Closes the battery bay in a prosthetic forearm. It is opened only for service, with a fingernail, and must stay shut when knocked.

Datum: the forearm's axis; x from the elbow, y across, z toward the back of the arm. The bay opens toward −z.

- Skin radius: 36.9 at x = 90, 34.8 at 125, 31.8 at 155.
- The frame's opening is 62.5 × 28.5, centred on x = 116, with a ledge 0.82 under the skin.
- Catch windows, 9 wide and 2.4 high, lie 22.5 from the axis: in the side walls (y = ±13.1) at x = 94, and in the end wall at x = 146. The frame stands 0.4 proud of the skin. In front of that end it has a finger recess, 20 wide, over x = 148.6 to 152.2, with its floor 0.3 under the skin.
- A slide switch's lever, 1.5 × 2, moves between y = −1 and 3 at x = 90. A lamp is at x = 90, y = −7.6.
- The battery's plug needs room up to 0.3 under the skin, over x = 93.2 to 104.2, y = ±4.
- No tool may reach the cells.
- 200 a year, painted.

The cover follows a tapering barrel and needs hooks facing three ways. A mould would want slides for those, so at 200 a year it is printed in PA12 powder, which also bends well enough for snaps.

Without its lip it measures 62 × 28 mm, for 0.25 mm of gap all round. The wall is 1.5 mm and rests on the ledge, 0.7 mm proud of the skin.

Three hooks, 8 mm wide, taper from about 1.3 to 0.8 mm and catch by 0.7 mm. At about 10 mm long they strain by 1 to 1.6 %. Their catch faces are 60° ramps, so they hold against knocks but let go when the end is prised.

A fingernail prises it by a lip on the cover's face, 12 mm wide and 1.2 mm thick, from x = 141 to 150. A nail recess wouldn't do: 0.6 mm deep, it lowers the cover's end to 0.1 mm proud of the skin, behind a strip of frame that stands 0.4 mm proud, so there is no edge to get under. With its underside 0.6 mm proud, the lip clears the frame by 0.2 mm and leaves 0.9 mm for the nail over the finger recess. It covers 1.4 mm of that recess, and the nail goes in through the other 2.2 mm.

Over the plug the wall is thinned to 1 mm. The switch has a 4 × 8 mm window and the lamp a 3.4 mm hole. Two small corner pockets are blind, so nothing can be pushed through to the cells.

The model, in CadQuery:

```python
"""Battery cover."""

import cadquery as cq

FOREARM_LENGTH = 228
HOOK_T = 0.8
SKIN = [(5, 36.6), (30, 37.3), (60, 37.5), (90, 36.9), (125, 34.8), (155, 31.8), (185, 27.6), (210, 25.5), (FOREARM_LENGTH, 25)]
BAY_AT = 116
COVER = (62, 28)
BAY = (60, 26.2)
COVER_PROUD = 0.7
COVER_T = 1.5
COVER_POCKET, COVER_POCKET_IN = (2, 2.6, 0.6), 2.6
COVER_LIP, COVER_LIP_AT, COVER_LIP_PROUD = (9, 12, 1.2), 145.5, 0.6  # length, width and thickness; its middle; its underside above the skin
COVER_HOOK_X, COVER_HOOK_Z, COVER_BARB = 94, -22.5, 0.7
POWER_BOARD_AT = (94, -28.4)
POWER_SWITCH_AT, POWER_LAMP_AT = (-4, -1), (-4, 7.6)
PACK_SOCKET = (1.2, 0)


def skin(offset=0):
    """The forearm's solid, grown by the offset."""
    points = [(x, r + offset) for x, r in SKIN]
    return (
        cq.Workplane("XY")
        .moveTo(*points[0])
        .spline(points[1:], includeCurrent=True)
        .lineTo(FOREARM_LENGTH, 0)
        .lineTo(SKIN[0][0], 0)
        .close()
        .revolve(360, (0, 0, 0), (1, 0, 0))
    )


def bay_prism(size, r):
    """A rounded prism over the battery bay, from z = 0 out through the skin, toward -z."""
    return cq.Workplane("XY", origin=(BAY_AT, 0, 0)).rect(*size).extrude(-45).edges("|Z").fillet(r)


def cover_hooks():
    """Where the cover's three hooks meet the bay's walls: z points out through the wall, y toward the cover."""
    return [cq.Plane((COVER_HOOK_X, side * BAY[1] / 2, COVER_HOOK_Z), (side, 0, 0), (0, side, 0)) for side in (1, -1)] + [
        cq.Plane((BAY_AT + BAY[0] / 2, 0, COVER_HOOK_Z), (0, -1, 0), (1, 0, 0))
    ]


hook = (
    cq.Workplane("YZ", origin=(-4, 0, 0))
    .polyline([(-1.1, -0.2 - HOOK_T), (-1.1, -0.2), (0.5, COVER_BARB), (0.75, COVER_BARB), (1.27, -0.2), (16, -0.2), (16, -0.2 - 2 * HOOK_T)])
    .close()
    .extrude(8)  # tapered; a 60 degree ramp holds, and lets go when the cover is prised
)
hooks = (
    cq.Workplane("XY")
    .newObject([hook.val().moved(cq.Location(place)) for place in cover_hooks()])
    .combine()
    .intersect(skin(0))
)

corners = [(BAY_AT + COVER[0] / 2 - COVER_POCKET_IN, side * (COVER[1] / 2 - COVER_POCKET_IN)) for side in (1, -1)]
pockets = (
    cq.Workplane("XY", origin=(0, 0, -25))
    .pushPoints(corners)
    .rect(*COVER_POCKET[:2])
    .extrude(-20)  # blind, so that no tool reaches the cells
    .cut(skin(COVER_PROUD - COVER_POCKET[2]))
)

lip = (
    cq.Workplane("XY", origin=(COVER_LIP_AT, 0, -25))
    .rect(*COVER_LIP[:2])  # reaches over the frame's finger recess, for a fingernail
    .extrude(-20)
    .edges("|Z")
    .fillet(1)
    .intersect(skin(COVER_LIP_PROUD + COVER_LIP[2]))
    .cut(skin(COVER_LIP_PROUD))
)

relief = (
    cq.Workplane("XY", origin=(POWER_BOARD_AT[0] + PACK_SOCKET[0] + 3.5, PACK_SOCKET[1], POWER_BOARD_AT[1]))
    .rect(11, 8)
    .extrude(-12)  # room over the pack's plug
    .intersect(skin(COVER_PROUD - 1))
)

switch_window = (
    cq.Workplane("XY", origin=(POWER_BOARD_AT[0] + POWER_SWITCH_AT[0], -POWER_SWITCH_AT[1], -25))
    .rect(4, 8)
    .extrude(-20)
    .edges("|Z")
    .fillet(1.2)
)
lamp_window = (
    cq.Workplane("XY", origin=(POWER_BOARD_AT[0] + POWER_LAMP_AT[0], -POWER_LAMP_AT[1], -25))
    .circle(1.7)
    .extrude(-20)
)

cover = (
    skin(COVER_PROUD)
    .cut(skin(COVER_PROUD - COVER_T))
    .intersect(bay_prism(COVER, 0.8))
    .union(hooks)
    .cut(pockets)
    .union(lip)
    .cut(relief)
    .cut(switch_window)
    .cut(lamp_window)
)

result = cover
```
